A servo reads its angle from a potentiometer whose shaft ends inside the steel output gear. This small piece couples the two.

- Pocket in the gear: 4.8 mm round with two flats 3.8 mm apart, 2.5 mm deep, open below.
- Potentiometer shaft: 3 mm, with two flats 1.2 mm apart along the whole coupling. It enters from below, greased.
- No play between shaft and gear; any play becomes steering error.
- Assembly is by hand. The gear must go onto the shaft with about 12 N or less, or it pushes the potentiometer off its seat.
- The piece stays in the gear without adhesive when the gear is lifted off.
- Torque is only the potentiometer's friction.
- −10 to 50 °C; 20,000 a year.

No play and a light push pull against each other. A plain tight slot would grip the flats over their whole area, so the slot is 1.42 mm wide and only four small ribs touch the shaft. Their crests stand 1.18 mm apart, 0.02 mm tight on the 1.2 mm flats, and crush to fit. The 12 N limit is to be tested with the piece pressed into its gear, where the ribs grip harder.

Acetal suits this: it is springy, slides well and moulds accurately. A blade on the mould's core forms the slot and ribs.

Outside, the piece repeats the pocket's shape 0.06 mm larger, at 4.86 mm across and 3.86 mm over the flats. It is pressed in and keyed without glue. Pressing can close the slot by up to the same 0.06 mm, so in the gear the ribs are up to 0.02 + 0.06 = 0.08 mm tight on the shaft. It is 2 mm high, and the edge that enters the pocket first has a 0.3 mm chamfer.

The part in build123d (millimetres):

```python
"""Drive insert."""

from build123d import *

LEAD_IN = 0.3
INSERT_D = 4.8
INSERT_FLATS = 3.8
INSERT_H = 2
INSERT_PRESS = 0.06
INSERT_RIB_R, INSERT_RIB_H, INSERT_RIB_PITCH, INSERT_GRIP = 0.2, 0.12, 1.8, 0.02  # crush ribs in its slot, which closes further as the insert is pressed in
POT_SHAFT_D = 3
POT_TONGUE = 1.2


def insert_plan(press=0):
    """Two flats key the drive insert to the gear."""
    with BuildSketch() as plan:
        Circle((INSERT_D + press) / 2)
        Rectangle(2 * INSERT_D, INSERT_FLATS + press, mode=Mode.INTERSECT)
    return plan.sketch


def insert_slot():
    """Four crush ribs grip the flats of the potentiometer's shaft: the feedback has no play, and the gear goes on without pushing the potentiometer off its seat."""
    gap = POT_TONGUE - INSERT_GRIP
    with BuildSketch() as plan:
        Circle(POT_SHAFT_D / 2 + 0.1)
        Rectangle(INSERT_D, gap + 2 * INSERT_RIB_H, mode=Mode.INTERSECT)
        with GridLocations(INSERT_RIB_PITCH, gap + 2 * INSERT_RIB_R, 2, 2):
            Circle(INSERT_RIB_R, mode=Mode.SUBTRACT)
    return plan.sketch


with BuildPart() as insert:
    extrude(insert_plan(INSERT_PRESS), INSERT_H)
    chamfer(insert.edges().group_by(Axis.Z)[-1], LEAD_IN)
    extrude(insert_slot(), INSERT_H, mode=Mode.SUBTRACT)

result = insert.part
```
